A wheelchair's hand control stands on a post of 6061 aluminium tube, 50 mm fore and aft by 25 mm across, and this piece joins the post's top to the control's flat underside. The post leans back 10 degrees but is cut level at the top; the control has four M5 threads on a 50 mm square centred on the post, and its screws go in from below, beside the tube. An arm leaning on the far corner of the tray above loads the joint with 60 N m sideways and 38 N m fore and aft, the post is powder-coated after joining, and 10 are needed a year.

The sideways moment is the harder one, since the tube is only 25 mm wide that way. It pulls on one pair of screws with 60 / 0.05 = 1.2 kN, 12.5 mm out from the tube's face. That bends the plate with 15 N m over its 70 mm width, which is 36 MPa at 6 mm thickness. The fore-and-aft moment acts at the same time and adds 38 / 0.05 / 2 = 0.38 kN to one screw of that pair, which then pulls with 0.98 kN. This bends its half of the width, 35 mm, with 12.3 N m, which is 58 MPa. Welding softens 6061 to roughly 110 MPa, so 6 mm is enough.

A flat plate, laser-cut with its holes, does the job, because the tube's level cut already takes up the lean. It is welded on round the tube.

At 70 mm square it leaves 10 mm from each screw's centre to the edge. The screw heads stand about 8 mm clear of the tube's sides, room for the weld and a key. The holes are 5.5 mm and the corners rounded to 8 mm.

The model, in OpenSCAD:

```openscad
// Post plate.
//
// X points forward, Y to the rider's left, Z up. The origin is under the control's middle, level with the plate's underside;
// the middle of the post's top, and of the plate, is at x = 51.1, y = 7.5.

$fn = 96;
eps = 0.01;

CLEAR_M5 = 5.5;  // clearance hole, ISO 273

function polar(r, angle, about = [0, 0]) = about + r * [cos(angle), sin(angle)];

FRAME_Y = 183;
OVAL_W = 26;
FRAME_OUT = FRAME_Y + OVAL_W / 2;
RAKE = 10;
BOSS_L = 12;
POST_T = 25;
POST_FOOT = [528, 134];
POST_TOP = 570;
POST_Y = FRAME_OUT + BOSS_L + POST_T / 2;
POST_L = (POST_TOP - POST_FOOT[1]) / cos(RAKE);

function post_at(up) = polar(up, 90 + RAKE, POST_FOOT);

POD_AT = [400, -228];
POST_HEAD = 70;
POST_HEAD_T = 6;
POST_HEAD_PITCH = 50;
POST_HEAD_R = 8;
POST_HEAD_AT = [post_at(POST_L)[0] - POD_AT[0], -POST_Y - POD_AT[1]];

function corners(size, about = [0, 0]) =
    [for (sx = [-1, 1], sy = [-1, 1]) about + [sx * size[0] / 2, sy * size[1] / 2]];

module rounded_square(size, r) {
    offset(r = r)
        square(size - 2 * r, center = true);
}

// A plate on z = 0 with holes of diameter d; the outline is the child.
module flat(t, holes, d) {
    difference() {
        linear_extrude(t)
            children();
        for (p = holes)
            translate([p[0], p[1], -eps])
                cylinder(d = d, h = t + 2 * eps);
    }
}

HEAD_SCREWS = corners([POST_HEAD_PITCH, POST_HEAD_PITCH], POST_HEAD_AT);

flat(POST_HEAD_T, HEAD_SCREWS, CLEAR_M5)
    translate(POST_HEAD_AT)
        rounded_square(POST_HEAD, POST_HEAD_R);
```
